Two solenoids in a small robot strike a ball, each with its own coil. Design the former that carries the winding and guides the moving steel core.

- The core is 11 mm in diameter and slides through at up to 8.5 m/s.
- Two metal blocks face each other 42 mm apart. Each has a seat on the coil's axis, 14.4 mm in diameter and 4.5 mm deep.
- In one of the two coils a fixed steel pole, 11 mm in diameter, fills one end of the bore. Its flange, 14.2 mm across and 1.5 mm thick, lies on the floor of that block's seat, and the pull presses it against the former.
- Winding: 275 turns of wire, 0.67 mm over its enamel, in five layers. The start lead has to get out past the finished layers.
- The other coil's axis is 22 mm away. Each coil wears 0.3 mm of tape, so stay within 21.4 mm diameter.
- Pulses of 237 V and 180 A, 8 ms at most. The coil may reach 90 °C.
- The pull reacts along the axis with up to 230 N.

Quantity: 12 a year.

This tube is insulator, bearing and spacer at once. Phenolic laminate insulates, keeps its shape at 90 °C and lets steel slide, and at 12 a year it is turned from rod.

Five layers of 0.67 mm wire are 3.35 mm deep. Under 21 mm flanges that leaves a 14.2 mm tube, and an 11.2 mm bore gives the core 0.1 mm a side and a wall of 1.5 mm. The 230 N then puts about 4 MPa on the wall's 60 mm², and 6 MPa on its chamfered end, where the pole's flange has 38 mm² to press on. Flanges 2.5 mm thick leave 37 mm for 55 turns a layer, which take 36.9 mm.

A 3 mm long spigot at each end, 14.32 mm across, centres the bobbin in its block, while the flanges set the 42 mm spacing. In the 4.5 mm seat it leaves the pole's flange its 1.5 mm. The start lead leaves in a 2 mm radial groove at the inner face of one flange, so it doesn't lie across the layers. Both bore mouths are chamfered to lead the core in.

The part in CadQuery (millimetres):

```python
"""Bobbin."""

import cadquery as cq

COIL_L = 42
COIL_D = 21
COIL_FLANGE_T = 2.5
BOBBIN_BORE, BOBBIN_WALL, BOBBIN_D, BOBBIN_SPIGOT = 11.2, 1.5, 14.4, 3
BOBBIN_TUBE = BOBBIN_BORE + 2 * BOBBIN_WALL
LEAD_GROOVE_D = 2
LEAD_GROOVE_Z = COIL_L - COIL_FLANGE_T
SMALL_LEAD_IN = 0.3

spigots = (
    cq.Workplane("XY", origin=(0, 0, -BOBBIN_SPIGOT))
    .circle(BOBBIN_D / 2 - 0.04)
    .extrude(COIL_L + 2 * BOBBIN_SPIGOT)
    .edges("%CIRCLE")
    .chamfer(0.3)
)

# the winding's space
winding = (
    cq.Workplane("XY", origin=(0, 0, COIL_FLANGE_T))
    .circle(COIL_D / 2)
    .circle(BOBBIN_TUBE / 2)
    .extrude(COIL_L - 2 * COIL_FLANGE_T)
)

lead_groove = (
    cq.Workplane("YZ", origin=(COIL_D / 2, 0, LEAD_GROOVE_Z))
    .circle(LEAD_GROOVE_D / 2)
    .extrude(-((COIL_D - BOBBIN_TUBE) / 2 - 0.1))
)

result = (
    spigots
    .union(cq.Workplane("XY").circle(COIL_D / 2).extrude(COIL_L))
    .cut(winding)
    .cut(lead_groove)
    .faces(">Z")
    .workplane(origin=(0, 0, 0))
    .hole(BOBBIN_BORE)
    .faces("<Z or >Z")
    .edges(cq.selectors.RadiusNthSelector(0))
    .chamfer(SMALL_LEAD_IN)
)
```
